Design the plinth piece under one visible end of a bookcase. Datums: the floor, the case's front face and its outer side face.

1. The panelled end above is 18 thick, flush outside, with its underside at 130. Its lowest rail, between depths 64 and 266, may be drilled from below.
2. The case floor is 18 thick, with its top at 130. Its end stops 18 mm in from the outer face.
3. The front plinth board fills depths 0–12 over the outer 18 mm, and 0–24 further in.
4. A brace behind the rear foot fills depths 312–330, starting 18 mm in.
5. The load from above is up to 3000 N, of which 2000 N can come on the front foot.
6. It should look like a traditional footed plinth and stand firm on uneven floors.
7. 40 a year.

Two feet sit better on an uneven floor than a full-length edge, so I cut an arch between them. It spans depths 64 to 266, in line with the frame above, and rises 74. That leaves 56 mm of wood over its crown.

The piece is cherry, 24 thick, with the grain along its length, routed to outline. Six millimetres more than the frame above gives room for rebates on the inner face: one for the end of the case floor, one for the front board and one for the brace. Each is 6 deep and leaves 18 mm.

The front foot stands on about 1180 mm², so 2000 N is about 1.7 MPa, low for cherry across the grain. Two 8 mm dowel holes, 21 deep, at depths 95 and 235, locate the frame. They lie 9 mm from the outer face, in the middle of its thickness.

The part in FreeCAD (millimetres):

```python
"""Base return left, drawn lying on its outer face.

x is the height above the floor, -y the depth from the case's front face,
and z the distance in from the outer side face.
"""

import FreeCAD as App
import Part
from FreeCAD import Vector

CASE_D = 330
T = 18  # boards and plywood
FIT = 0.2  # play of a glued joint
DADO = 6  # depth of dados and rebates
FLOOR_Z = 130
SIDE_Y = (T - DADO, CASE_D)
FLOOR_DADO = (FLOOR_Z - T, FLOOR_Z + FIT)
END_OPENING = (64, 266)
END_MID_Y = sum(END_OPENING) / 2
BASE_T = T + DADO
ARCH_H = 74
DOWEL_D = 8
DOWEL_DEPTH = 21
DOWEL_Y = (-70, 70)


def board(x, y, z):
    return Part.makeBox(x[1] - x[0], y[1] - y[0], z[1] - z[0], Vector(x[0], y[0], z[0]))


def side_outline(height):
    """A side that stands on the floor, on two feet."""
    feet_and_edges = Part.makePolygon([
        Vector(0, END_OPENING[0], 0),
        Vector(0, SIDE_Y[0], 0),
        Vector(height, SIDE_Y[0], 0),
        Vector(height, CASE_D, 0),
        Vector(0, CASE_D, 0),
        Vector(0, END_OPENING[1], 0),
    ])
    arch = Part.Arc(
        Vector(0, END_OPENING[1], 0),
        Vector(ARCH_H, END_MID_Y, 0),
        Vector(0, END_OPENING[0], 0),
    ).toShape()
    return Part.Face(Part.Wire(feet_and_edges.Edges + [arch]))


RETURN_REBATES = [(FLOOR_DADO, SIDE_Y), ((0, FLOOR_Z), (SIDE_Y[0], BASE_T)), ((0, FLOOR_Z), (CASE_D - T, CASE_D))]


def make_base_return_right():
    base = side_outline(FLOOR_Z).extrude(Vector(0, 0, BASE_T))
    for x, y in RETURN_REBATES:
        base = base.cut(board(x, y, (BASE_T - DADO, BASE_T)))
    for y in DOWEL_Y:
        dowel_hole = Part.makeCylinder(
            DOWEL_D / 2, DOWEL_DEPTH, Vector(FLOOR_Z, END_MID_Y + y, T / 2), Vector(-1, 0, 0)
        )
        base = base.cut(dowel_hole)
    return base.removeSplitter()


part = make_base_return_right()

result = part.mirror(Vector(0, 0, 0), Vector(0, 1, 0))
Part.show(result)
```
